Both jaws of a small gripper are guided on each side by one fixed way. Datum: the centre plane between the ways, and the ledge that the way stands on. The aluminium body's seat has its back 5.9 mm from the centre plane, is 4.05 high and 44.45 long, and is open at both ends, where cover plates follow. Crossed rollers, 2 mm in diameter and 1.8 long, roll at 45 degrees with their centres 3.5 from the centre plane and 2.0 above the ledge. Their cage needs a gap of 0.5 mm between the way and the jaw, whose flank is at 3.25. Cages are slid in from the ends after the ways. Set screws press down on the way, and the body's walls press it inward. The worst roller load is estimated at 200 N. Annual need: 2,000.

The neighbours leave a strip 2.15 mm thick, from 3.75 to 5.9, and 4 mm high. I make it 44.3 long, just short of the body, so that the cover plates don't bear on it.

The track is a 90 degree vee. For a 2 mm roller and a 0.5 gap it has to be 1.16 deep, centred at half height, so the way fits either side. A relief 0.4 wide at the root gives the grinding wheel somewhere to run out and leaves flanks 1.36 wide. It goes 1.3 deep, with 0.85 mm of steel behind it.

Roller contact at 200 N would dent soft steel, so the way is 100Cr6, milled soft, hardened through, then ground on the seating faces and the track. A countersink at each end of the vee leads the rollers in when the cages are pushed home.

CAD program (CadQuery, mm):

```python
"""Roller way. The track face is y = 0, 3.75 from the centre plane; z = 0 is half height, 2 above the ledge.
CHANNEL_Z (the ledge) and GUIDE_Z (the rollers' centres) are heights above the body's underside."""

import math
import cadquery as cq

LEAD = 0.3  # lead-in chamfer
CHANNEL_Z = 18.2
WAY_SEAT_Y = 5.9
ROLLER_D = 2
GUIDE_GAP, GUIDE_Z = 0.5, 20.2
RAIL_W = 6.5
GUIDE_Y = (RAIL_W + GUIDE_GAP) / 2
VEE_DEPTH = ROLLER_D / math.sqrt(2) - GUIDE_GAP / 2
RELIEF_W, RELIEF_DEPTH = 0.4, 1.3  # at the root of each vee
FUNNEL_R, FUNNEL_OUT = VEE_DEPTH + LEAD, 0.2  # a countersink just beyond each end of a track leads the rollers in
WAY_L, WAY_H = 44.3, 2 * (GUIDE_Z - CHANNEL_Z)
WAY_T = WAY_SEAT_Y - GUIDE_Y - GUIDE_GAP / 2
ENDS = (-1, 1)


def vee_groove(length):
    """The 90 degree track with its grinding relief and lead-ins, along x, cut into a face at y = 0 that looks toward +y."""
    groove = (
        cq.Workplane("YZ")
        .polyline([(0, -VEE_DEPTH), (0, VEE_DEPTH), (-VEE_DEPTH, 0)])
        .close()
        .extrude(length / 2, both=True)
    )
    relief = (
        cq.Workplane("YZ")
        .center(-RELIEF_DEPTH / 2, 0)
        .rect(RELIEF_DEPTH, RELIEF_W)
        .extrude(length / 2, both=True)
    )
    groove = groove.union(relief)
    for end in ENDS:
        funnel = cq.Solid.makeCone(
            FUNNEL_R,
            0,
            FUNNEL_R,
            pnt=cq.Vector(end * (length / 2 + FUNNEL_OUT), 0, 0),
            dir=cq.Vector(0, -1, 0),
        )
        groove = groove.union(cq.Workplane(obj=funnel))
    return groove


way = (
    cq.Workplane("XY")
    .box(WAY_L, WAY_T, WAY_H)
    .translate((0, -WAY_T / 2, 0))
    .edges("|Y")
    .chamfer(LEAD)
    .cut(vee_groove(WAY_L))
)

result = way
```
